Design the 2.4 GHz aerial, centred on 2.44 GHz, for a toy quadcopter built 200,000 times a year. It stands on the circuit board under a plastic dome. Heights are from the board's top, positions from the craft's centre.

- Feed: a plated hole of 0.7 mm at (9.2, −5.0), through a board 0.8 mm thick; soldered.
- The board is full of copper, so the aerial should stand well clear of it.
- The dome's inside is 6.65 mm high at the centre, about 4.1 mm over the feed and about 4.7 mm at (−7.5, −6.5).
- A ring of 4.2 mm hangs from the dome at (0, 4.8) down to 4.0, with foam below it.
- Parts elsewhere under the dome are up to 2.5 mm high.
- It must keep its shape through crashes and handling before the dome goes on.

A quarter wave at 2.44 GHz is 300 / 2.44 / 4 = 30.7 mm, and the dome is less than 7 mm high, so the aerial has to fold. I bend it from 0.5 mm phosphor bronze wire, which springs back when knocked and takes solder.

It rises from the feed, crosses the centre just under the crown, runs on toward (−7.5, 4.5) and turns back to end at (−7.5, −6.5). About 32 mm lies above the board. That is 1.4 mm over the quarter wave: by the same sum, a straight wire so long would be tuned to 2.34 GHz, below the band of 2.40 to 2.48 GHz. The fold raises this and the dome lowers it, by amounts that the sum doesn't give. So the tuning is still open: it must be measured in a closed craft, and the free end's length set for 2.44 GHz, before the bending tool is made. After the first rise the wire stays 3.7 mm or more over the copper, and it passes the foam's ring with more than 1.5 mm to spare.

Its highest point rests at the crown, which steadies the long span. Three bends of 1.5 mm radius make the shape. The foot reaches 0.4 mm through the board for the solder.

CAD program (OpenSCAD, mm):

```openscad
// Aerial. A wire that stands in the board and arches clear of its copper; the shell's crown steadies it.

$fn = 96;

AERIAL_D = 0.5;
AERIAL_BEND = 1.5;
AERIAL = [[9.2, -5.0, -1.2], [9.2, -5.0, 3.7], [0, 0, 6.44], [-7.5, 4.5, 4.4], [-7.5, -6.5, 4.1]];  // its corners, from the board's top: a little over a quarter wave at 2.44 GHz

BEND_STEPS = $fn / 2;

function unit(v) = v / norm(v);

// The bend at corner b, between a and c, as [point, tangent] pairs.
function bend(a, b, c, r) =
    let (
        u = unit(a - b),
        v = unit(c - b),
        half = acos(u * v) / 2,
        centre = b + unit(u + v) * r / sin(half),
        n = unit(b + u * r / tan(half) - centre),
        turn = 180 - 2 * half
    )
    [for (i = [0 : BEND_STEPS])
        let (t = turn * i / BEND_STEPS)
        [centre + r * (n * cos(t) - u * sin(t)), -u * cos(t) - n * sin(t)]];

// The whole centre line: straight runs join the bends.
function wire_path(pts, r) =
    let (last = len(pts) - 1)
    concat(
        [[pts[0], unit(pts[1] - pts[0])]],
        [for (i = [1 : last - 1]) each bend(pts[i - 1], pts[i], pts[i + 1], r)],
        [[pts[last], unit(pts[last] - pts[last - 1])]]
    );

// Turns normal n with the tangent, from t1 to t2, without twist.
function carry(n, t1, t2) = n - (t1 + t2) * (n * t2) / (1 + t1 * t2);

function normals(path, n, i = 0) =
    i == len(path) - 1
        ? [n]
        : concat([n], normals(path, carry(n, path[i][1], path[i + 1][1]), i + 1));

// A round wire along path; n is square to its first tangent.
module wire(path, d, n) {
    sides = $fn;
    rings = len(path);
    ns = normals(path, n);

    points = [
        for (i = [0 : rings - 1])
            let (side = cross(path[i][1], ns[i]))
            for (k = [0 : sides - 1])
                let (a = 360 * k / sides)
                path[i][0] + d / 2 * (ns[i] * cos(a) + side * sin(a))
    ];

    faces = concat(
        [[for (k = [0 : sides - 1]) k]],
        [for (i = [0 : rings - 2], k = [0 : sides - 1])
            let (next = (k + 1) % sides)
            [i * sides + k, (i + 1) * sides + k, (i + 1) * sides + next, i * sides + next]],
        [[for (k = [sides - 1 : -1 : 0]) (rings - 1) * sides + k]]
    );

    polyhedron(points = points, faces = faces, convexity = 4);
}

wire(wire_path(AERIAL, AERIAL_BEND), AERIAL_D, [1, 0, 0]);
```
